A gearbox turns a robot's load table through this gear. The table's ring has 150 outside teeth of module 3, 20 mm wide, and its axis is 255 mm from the gearbox shaft. The table needs 300 Nm in normal use and 600 Nm at peak.

The shaft carries a DIN 5480 spline, W22 x 1.25 x 16, which ends 14.5 mm above a 30 mm shoulder and has an M8 thread in its end. A 28 mm washer, 3 mm thick, goes under the screw. The ring's teeth begin 1 mm above the shoulder, and a rotating plate passes 25 mm above it. Supply 400 a year for dry indoor use.

A centre distance of 255 mm at module 3 asks for 170 teeth in all, which leaves 20 here. That is enough to avoid undercut at 20°. The ratio is 7.5, so the peak is 80 Nm, or 2.7 kN at the 30 mm pitch radius. Over 20 mm of face the tooth root sees 2,670 / (20 x 3 x 0.32) = 139 MPa.

A small gear meets each of its teeth 7.5 times as often as the ring does. I therefore use 16MnCr5, turned, broached, hobbed and case-hardened.

The face is 22 mm wide and overlaps the ring by 1 mm on each side. That leaves only 3 mm under the rotating plate, so the washer and nearly all of the screw's head sit in a recess 30 mm wide and 7 deep. The remaining 15 mm of bore carry the spline. The teeth are cut 0.2 mm thin for backlash.

CAD program (CadQuery, mm):

```python
"""Pinion."""

import math
import cadquery as cq

MODULE = 3
PINION_TEETH = 20
FACE_W = 20
BACKLASH = 0.2
PINION_SPLINE = (22, 1.25, 16, 30)  # d, module, teeth, angle


def tan(degrees):
    return math.tan(math.radians(degrees))


def polar(r, degrees):
    return r * math.cos(math.radians(degrees)), r * math.sin(math.radians(degrees))


def teeth(count, thinner=0, module=MODULE, angle=20, between=None):
    """Involute teeth with one on +x; between: the root and tip radii, if not a gear's."""
    pitch_r = module * count / 2
    base, (root, tip) = pitch_r * math.cos(math.radians(angle)), between or (pitch_r - 1.25 * module, pitch_r + module)

    def half(r):
        roll = math.acos(min(base / r, 1))
        return math.degrees((math.pi * module / 2 - thinner) / (2 * pitch_r) + tan(angle) - math.radians(angle) - math.tan(roll) + roll)

    start = max(base, root)
    middle = start + (tip - start) * 0.45
    outline = cq.Workplane("XY").moveTo(*polar(root, -half(start)))
    for k in range(count):
        at = 360 * k / count
        if k:
            outline = outline.lineTo(*polar(root, at - half(start)))
        if root < base:
            outline = outline.lineTo(*polar(base, at - half(base)))
        outline = (
            outline.threePointArc(polar(middle, at - half(middle)), polar(tip, at - half(tip)))
            .lineTo(*polar(tip, at + half(tip)))
            .threePointArc(polar(middle, at + half(middle)), polar(start, at + half(start)))
        )
        if root < base:
            outline = outline.lineTo(*polar(root, at + half(base)))
    return outline.close()


def spline_sizes(size):
    """The shaft's root and tip diameters, the hub's bore, and the profile shift in modules."""
    d, m, count, _ = size
    return d - 2.2 * m, d - 0.2 * m, d - 2 * m, (d / m - count - 1.1) / 2


def spline(size):
    """The section of a hub's bore."""
    _, module, count, angle = size
    root, tip, _, shift = spline_sizes(size)
    thinner = -2 * shift * module * tan(angle)
    return teeth(count, thinner, module, angle, (root / 2, tip / 2 + module / 10))


PINION_W = FACE_W + 2
PINION_BORE = spline_sizes(PINION_SPLINE)[2]
PINION_RECESS = (30, 7)

result = (
    teeth(PINION_TEETH, BACKLASH)
    .extrude(PINION_W)
    .faces(">Z")
    .workplane(origin=(0, 0, PINION_W))
    .cboreHole(PINION_BORE, *PINION_RECESS)
    .cut(spline(PINION_SPLINE).extrude(PINION_W))
)
```
